- One of two small wheels that carry the nose of a robot mower over grass and paths at 0.6 m/s.
- Datum: the wheel's axis, 35 mm above the ground.
- Axle: plain stainless pin, 6 mm, held in the fork.
- Fork: 23 mm between its legs at the axis, narrowing to 22.2 at its roof, 38 mm above. The boss round its stem hangs 1 mm below the roof, from 5 to 21 mm ahead of the axis.
- Worst load: 46 N, when one wheel takes the whole nose on a steep descent.
- Wet, soil and grass cuttings; no greasing in its life.
- 40,000 a year.

With no grease and no bearing asked for, the wheel itself should be the bearing. Acetal runs on steel dry or wet and hardly swells. The bore widens from its middle both ways, so a new wheel bears on the middle alone. Once that has worn by 0.05 mm, the pin lies on about 10 mm of the bore, where 46 N is 46 / (6 x 10) = 0.77 MPa. That is still light for acetal, and the bore slides at only 0.05 m/s.

The radius is 35 mm, as the axle height asks, which leaves 3 mm under the fork's roof and 2.3 mm to the stem's boss. The hub is 22.2 mm long, so it guides the wheel between the legs with 0.4 mm on each side. The rim is only 20 mm wide, which leaves 1.1 to 1.5 mm each side for dirt to fall through.

A web 2.8 mm thick joins hub and rim, so no section is thick enough to sink. The tread is crowned by 1.2 mm toward its edges, so the wheel swivels without digging in.

Both halves are alike. The mould parts in the middle, and the bore opens from 6.2 mm there to 6.4 near its ends.

CAD program (FreeCAD, mm):

```python
"""Caster wheel."""

import FreeCAD as App
import Part
from FreeCAD import Vector

CASTER_R = 35
CASTER_W = 20
FORK_GAP = 23
PIN_D = 6


def turned(profile):
    """A solid of revolution about Z from its radii and heights."""
    points = [Vector(r, 0, z) for r, z in profile]
    face = Part.Face(Part.makePolygon(points + points[:1]))
    return face.revolve(Vector(0, 0, 0), Vector(0, 0, 1), 360)


r, w, hub, bore = CASTER_R, CASTER_W / 2, FORK_GAP / 2 - 0.4, PIN_D / 2 + 0.1
half = [(bore + 0.11, hub - 0.4), (bore + 0.5, hub), (5.8, hub), (6.1, 1.4), (r - 3.3, 1.4), (r - 3.1, w), (r - 1.2, w), (r - 0.4, w - 4)]
wheel = turned([(bore, 0), *half, (r, 0), *((x, -z) for x, z in reversed(half))])

result = wheel
Part.show(result)
```
